- Closes the lower end of an upright aluminium box tube on a climbing robot, and carries a belt tensioner.
- Tube: 60 × 20 mm outside, 1.5 mm wall. Datum: the middle of its end face, y along the 60 mm side, z up into the tube.
- An M5 tensioning screw passes up at y = -0.3. Its head, on a 15 mm washer, pulls the part against the tube with up to 400 N.
- A cover's lug lies under the part, 8 mm below the tube's end. An M4 screw holds it from below at y = -16 and is undone at every service.
- A sliding block inside the tube comes down to z = 13.
- Outdoors, in rain and plant chaff, which get into the tube through open windows in its sides.
- 100 a year.

The part is pressed on by its own screw, so it needs only a plug to centre it and a block to bear on the tube's end. I print it in PA12 powder: 100 a year don't pay for a mould.

The block is 60 × 20 × 8 mm, flush with the tube. The plug is 8 mm high, with 0.2 mm of play on each side and a 2.5 mm wall, and stays 5 mm below the sliding block.

Under the tensioning screw the block is solid. Across the tube it bends like a short beam: 400 N × 18.5 / 4 = 1850 N mm on a strip as wide as the washer less its hole gives about 18 MPa, which PA12 bears. Beside the screw a pocket leaves a 1.6 mm floor and saves material. With a closed floor, rain and chaff that come down the tube would fill pocket and plug up to 14 mm deep, and the tensioning screw would stand in the wet. So the floor has a 6 mm drain hole at x = 0, y = 17, clear of the screw's washer. Fine chaff leaves with the water; coarse chaff that lodges in the hole is picked out from below at service.

The M4 screw is undone often, so its 5 mm hole takes a heat-set metal insert.

CAD program (OpenSCAD, mm):

```openscad
// Beam cap. Closes the beam's foot, and carries the jack screw and the lower cover's lug. Z is up, Y out from the trunk.

$fn = 96;

TRUNK_D = 230;
WALL = 1.6;
TUBE_WALL = 1.5;
CLEAR_5 = 5.5;  // clearance hole
WHEEL_R = 50;
BELT_MID = -16;
BELT_THICK = 2.5;
RIB_H = 5;
CROWN_R = 300;  // radius of the crown on the belt's ribs
SQUEEZE = 0.5;  // the ribs and tyres are pressed this far into the bark
WHEEL_N = sqrt(pow(TRUNK_D / 2 - SQUEEZE + CROWN_R, 2) - pow(BELT_MID, 2)) - CROWN_R + RIB_H + BELT_THICK + WHEEL_R;
BEAM_N = [142, 202];
TUBE = 20;
CAP_H = 8;
CAP_LUG_N = 156;

BEAM_MID = (BEAM_N[0] + BEAM_N[1]) / 2;

half = (BEAM_N[1] - BEAM_N[0]) / 2;
inside = TUBE_WALL + 0.2;
hollow = inside + 2.5;
plug_chamfer = 0.8;
axle = WHEEL_N - BEAM_MID;
eps = 0.01;


module box_outline(x0, y0, x1, y1, r) {
    hull()
        for (x = [x0 + r, x1 - r], y = [y0 + r, y1 - r])
            translate([x, y]) circle(r);
}

// The tube's outline, with every edge moved inward.
module tube_outline(inset, r) {
    box_outline(inset - TUBE / 2, inset - half, TUBE / 2 - inset, half - inset, r);
}

module bore(y, d) {
    translate([0, y, -CAP_H - eps]) cylinder(d = d, h = CAP_H + 2 * eps);
}

module base() {
    difference() {
        translate([0, 0, -CAP_H]) linear_extrude(CAP_H) tube_outline(0, 1.5);
        translate([0, 0, WALL - CAP_H])
            linear_extrude(CAP_H - WALL + eps)
                box_outline(-6, axle + 9, 6, half - hollow, 1);
        bore(17, 6);  // drains pocket and plug
        bore(axle, CLEAR_5);
        bore(CAP_LUG_N - BEAM_MID, 5);
    }
}

module plug() {
    difference() {
        hull() {
            linear_extrude(CAP_H - plug_chamfer) tube_outline(inside, 1);
            linear_extrude(CAP_H) tube_outline(inside + plug_chamfer, 1 - plug_chamfer);
        }
        translate([0, 0, -eps]) linear_extrude(CAP_H + 2 * eps) tube_outline(hollow, 1);
    }
}

union() {
    base();
    plug();
}
```
